Something has to hold a small robot's round screen in its front plate and keep dust out from behind the glass. Positions are from the screen's centre.

- The lens is 43 mm across and 1 mm thick, in a seat 43.3 across and 1.2 deep. It must finish flush.
- The seat's opening is 38.4 across. Below, it has a chin 11.2 wide that reaches 20.1 from the centre, with corners of 1.7 radius.
- The screen weighs 6 g; fingers only push it inward.
- No wet adhesive near the display, and nothing visible round the lens.
- Indoor use; 1,500 a year.

The glass leaves 0.2 mm in its seat, so I use double-sided PET tape of that thickness, which also sets the lens flush. The ring is closed all the way round, past the chin too, because a break there would let dust in.

Its outside equals the lens at 43 mm, and its inside follows the opening. That makes it 2.3 mm wide for most of the way but only 1.0 mm at the chin's corners. Such a neck is too narrow for a steel-rule die, so the ring is cut by laser.

Strength is no concern. The area is about 280 mm², and 6 g on it is 0.06 N, or 0.2 kPa. A finger only presses the joint together.

The part in build123d (millimetres):

```python
"""Lens tape. A closed ring of double-sided tape."""

from build123d import *

LENS_D = 43
TAPE_T = 0.2
PANEL_D = 37.6
PANEL_PLAY = 0.4
CHIN_W, CHIN_Y, CHIN_R = 10.4, -19.7, 1.3  # ledge for the panel's driver chip


def panel_shape(play=0):
    """The round panel with its chin, grown by play."""
    with BuildSketch() as shape:
        Circle(PANEL_D / 2 + play)
        with Locations((0, CHIN_Y / 2)):
            RectangleRounded(CHIN_W + 2 * play, -CHIN_Y + 2 * play, CHIN_R + play)
    return shape.sketch


opening = panel_shape(PANEL_PLAY)
with BuildPart() as tape:
    with BuildSketch():
        Circle(LENS_D / 2)
        add(opening, mode=Mode.SUBTRACT)
    extrude(amount=TAPE_T)

result = tape.part
```
